- Needed: 18,000 a year, one for each slot of a twelve-slot stator.
- Job: shut the slot's mouth after winding, so that no wire can reach the rotor, which turns inside an 18.5 mm radius.
- Datum: motor axis; radii run along the slot's middle.
- The mouth is 2.4 mm wide at radius 20. From its edges the tooth tips' undersides slope outward at 63.6° to the slot's middle, to radius 20.9. They carry 0.25 mm of insulating film, which ends 0.15 mm from the mouth.
- The coils begin at radius 22.
- The iron is 70 mm long, and the film stands 3 mm out at each end.
- It goes in endwise, past finished coils, and is varnished in.
- It must insulate, at about 135 °C.

Between the lined tips and the coils there is a low, bevelled space. I fill it with a solid strip, since a folded film could be pushed out through the mouth by a loose turn.

The section is 4.9 mm wide and 1.6 mm high. Its two bevels lie on the film from 0.2 to 1.5 mm from the mouth's edges, so it laps both legs and pins them against the iron. The back ends at radius 21.95, just clear of the coils. At 76 mm it is as long as the film, so the joint is covered to the ends.

Phenolic laminate insulates and is stiff enough to push in from one end. The strip comes with its bevels, and the only work is to saw it to length. At 135 °C the material is over its usual long-term limit, so this needs a heat-ageing test or a glass-epoxy strip of the same section.

The model, in FreeCAD:

```python
"""Slot wedge. Shuts the slot's mouth, and laps both legs of the liner."""

import math
import FreeCAD as App
import Part
from FreeCAD import Vector

SLOTS = 12
SHEET, SHEETS = 0.5, 140
STACK = SHEET * SHEETS
TOOTH_W = 5
SLOT_MOUTH = 2.4
TIP_R = 20
NECK_R = 20.9
SLOT_FLOOR = 29.6
LINER_T = 0.25
LINER_CUFF = 3
WEDGE_FROM = 0.2
WEDGE_TO = 1.5
COIL_FROM = 22


def polar(radius, angle, side=0):
    """A point at that radius and angle, moved sideways towards larger angles."""
    c, s = math.cos(math.radians(angle)), math.sin(math.radians(angle))
    return (radius * c - side * s, radius * s + side * c)


def slope(angle):
    return math.tan(math.radians(angle))


def slot_flank(radius):
    """Half the slot's width at that distance along its middle."""
    return radius * slope(180 / SLOTS) - TOOTH_W / 2 / math.cos(math.pi / SLOTS)


SLOT_SIDE = [(TIP_R, SLOT_MOUTH / 2), (NECK_R, slot_flank(NECK_R)), (SLOT_FLOOR, slot_flank(SLOT_FLOOR))]
TIP_SLANT = math.degrees(math.atan2(SLOT_SIDE[1][1] - SLOT_SIDE[0][1], NECK_R - TIP_R))
WEDGE_TOP = COIL_FROM - 0.05


def under_tip(along, off):
    """A point so far along a tooth tip's underside from the slot's mouth, and so far off it."""
    x, y = polar(along, TIP_SLANT, -off)
    return (TIP_R + x, SLOT_MOUTH / 2 + y)


def both_sides(side):
    return [(x, -y) for x, y in side] + side[::-1]


WEDGE_SECTION = both_sides([under_tip(WEDGE_FROM, LINER_T), under_tip(WEDGE_TO, LINER_T), (WEDGE_TOP, under_tip(WEDGE_TO, LINER_T)[1])])

outline = Part.makePolygon([Vector(x, y, 0) for x, y in WEDGE_SECTION + WEDGE_SECTION[:1]])
wedge = Part.Face(outline).extrude(Vector(0, 0, STACK + 2 * LINER_CUFF))

result = wedge
Part.show(result)
```
